Please design the floor piece of a drying oven's shell. Measure from the middle of the cabinet's lower front edge: x right, y back, z up.

It is welded between the side walls, whose inner faces are at x ±398.8, and between a front strip ending at y 1.2 and a rear strip starting at y 847.6. Four castors sit below at x ±350, y 60 and 790. Each has four M8 bolts, 61.5 apart in x and 51.5 in y, which screw into 8 mm pads above. Two cross channels, 90 wide, lie on the floor piece over the castors and under the pads. Their ends, at x ±396.8, are welded to its sides and carry the walls through them.

Two 4.2 tapping screws of the rear cover enter at x ±140, z 14. The loaded oven weighs up to 280 kg, and on an uneven floor two diagonal castors carry nearly all of it. Dry indoor use, 600 a year.

The castors' load goes up through pads and channels, and from the channels' ends through this piece's side rims to the walls. Besides handing on that load, it has to tie the shell together and be clamped flat under the bolts. A tray of 2 mm DC01, laser-cut and bent, does all three.

It measures 797.6 x 846.4 and so meets all four neighbours face to face. Its rims stand 30 high. That gives a weld land all round and leaves 14 mm of metal above the cover screws. The rims nearly close at the corners, over small round reliefs that keep the bends from tearing.

The sixteen castor holes are 9 mm, the normal clearance for M8. The two cover pilots are 3.3 mm and are drilled through a jig after welding, because they pass through the rear strip as well and welding shifts the two. Powder coat follows welding, so the seams are covered too.

CAD program (CadQuery, mm):

```python
"""Base pan.

The origin is the middle of its underside, 424.4 behind the brief's datum; the axes point the same way.
"""

import math
import cadquery as cq

SIDES = (1, -1)
WIDTH, DEPTH = 800, 850
SKIN = 1.2
LIP_SCREW = 14
CORNER_GAP = 0.2
CLEAR = {3: 3.4, 4: 4.5, 5: 5.5, 6: 6.6, 8: 9}  # ISO 273, medium
PAN_RIM = 30
BASE_T = 2
PAN_W, PAN_D, SHELL_Y = WIDTH - 2 * SKIN, DEPTH - 3 * SKIN, (DEPTH - SKIN) / 2
COVER_PITCH = 280
COVER_PILOT = 3.3
CASTOR_X, CASTOR_INSET = 350, 60
CASTOR_HOLES = (61.5, 51.5)


def pan(w, h, t, high):
    """A sheet w x h overall on z = 0, with four flanges of height high bent up at radius t.
    The flanges close their corners over round reliefs."""
    across, deep = w - 4 * t, h - 4 * t
    relief, reach = t / 2, t - CORNER_GAP
    c = math.sqrt(0.5)

    sheet = cq.Workplane("XY").box(across, deep, t, centered=(True, True, False))
    sheet = sheet.cut(
        cq.Workplane("XY").rect(across, deep, forConstruction=True).vertices().circle(relief).extrude(t)
    )
    for x, y, length in ((1, 0, deep), (0, 1, across), (-1, 0, deep), (0, -1, across)):
        side = cq.Plane(origin=(x * across / 2, y * deep / 2, 0), xDir=(x, y, 0), normal=(y, -x, 0))
        bend = (
            cq.Workplane(side)
            .threePointArc((2 * t * c, 2 * t * (1 - c)), (2 * t, 2 * t))
            .lineTo(t, 2 * t)
            .threePointArc((t * c, t * (2 - c)), (0, t))
            .close()
            .extrude(length / 2 - relief, both=True)
        )
        flange = (
            cq.Workplane(side)
            .moveTo(1.5 * t, t + high / 2)
            .rect(t, high - 2 * t)
            .extrude(length / 2 + reach, both=True)
        )
        sheet = sheet.union(bend).union(flange)
    return sheet


base = pan(PAN_W, PAN_D, BASE_T, PAN_RIM)

castor_bolts = [
    (s * CASTOR_X + i * CASTOR_HOLES[0] / 2, y - SHELL_Y + j * CASTOR_HOLES[1] / 2)
    for y in (CASTOR_INSET, DEPTH - CASTOR_INSET)
    for s in SIDES
    for i in SIDES
    for j in SIDES
]
base = base.cut(cq.Workplane("XY").pushPoints(castor_bolts).circle(CLEAR[8] / 2).extrude(BASE_T))

cover_screws = [(s * COVER_PITCH / 2, LIP_SCREW) for s in SIDES]
base = base.cut(
    cq.Workplane("XZ", origin=(0, PAN_D / 2, 0))
    .pushPoints(cover_screws)
    .circle(COVER_PILOT / 2)
    .extrude(2 * BASE_T)
)

result = base
```
